A 5.4 m aluminium hood covers a roller conveyor's drive chain and must be held down on its channel at thirteen points, 440 mm apart. Datum is the channel's outer side face and the top of the hood's foot. The foot runs from 2 to 23 mm in; there the hood rises 7 mm, runs level to 70 mm and turns down again to the foot's level. M5 threads lie in the channel 12 mm in, under 8 mm holes in the foot, which are wide because hole spacing drifts over such a length. The hood must not shift sideways, and the holes should not stay open to dust. Forces are small: the chain's lift and a knock from a carton. At 200 conveyors a year, 2,600 pieces are needed.

The clamp has to follow the hood's outline, which never changes along its length. At 2,600 pieces a year, an extruded profile sawn into 36 mm slices is the natural way: the die makes the whole shape, and only a saw cut, one 5.5 mm hole and the deburring remain.

The section is 3 mm thick. A foot lies on the hood's foot and covers the 8 mm hole. From there the section climbs over the step, rests on the top and hooks down behind the far edge. It leaves 0.5 mm at the step and 0.5 mm at the edge, so it drops on easily yet holds the hood sideways, which the wide holes cannot do.

One M5 screw pulls it down. The outer corners are rounded to 3 mm, since the clamps stand above the hood where people reach over. That rounding runs only along the profile: the saw leaves sharp edges at both ends, 3 mm proud of the hood, which can cut a hand. The deburring therefore breaks them by 0.5 mm all round, and only then are the 6063 slices anodised.

CAD program (CadQuery, mm):

```python
"""Hood clamp. Holds the hood down over the chain; z = 0 lies on the hood's foot."""

import cadquery as cq

CLEAR = {3: 3.4, 4: 4.5, 5: 5.5, 6: 6.6, 8: 9, 10: 11, 12: 13.5}
CHANNEL_W = 35
HOOD_T = 2
HOOD_RISE = 7
HOOD_EDGE = 70
CLAMP_T = 3
CHANNEL_MID = 12

t, rise, edge, high = CLAMP_T, CHANNEL_W - 10 - HOOD_T - 0.5, HOOD_EDGE + 0.5, HOOD_RISE
clamp = (
    cq.Workplane("YZ")
    .polyline([(2, 0), (rise, 0), (rise, high), (edge, high), (edge, 0), (edge + t, 0), (edge + t, high + t), (rise - t, high + t), (rise - t, t), (2, t)])
    .close()
    .extrude(18, both=True)
    .faces(">Z")
    .edges("|X")
    .fillet(3)
)
clamp = clamp.cut(cq.Workplane("XY").center(0, CHANNEL_MID).circle(CLEAR[5] / 2).extrude(t))
clamp = clamp.faces("<X or >X").edges().chamfer(0.5)  # the sawn ends, which a hand can touch

result = clamp
```
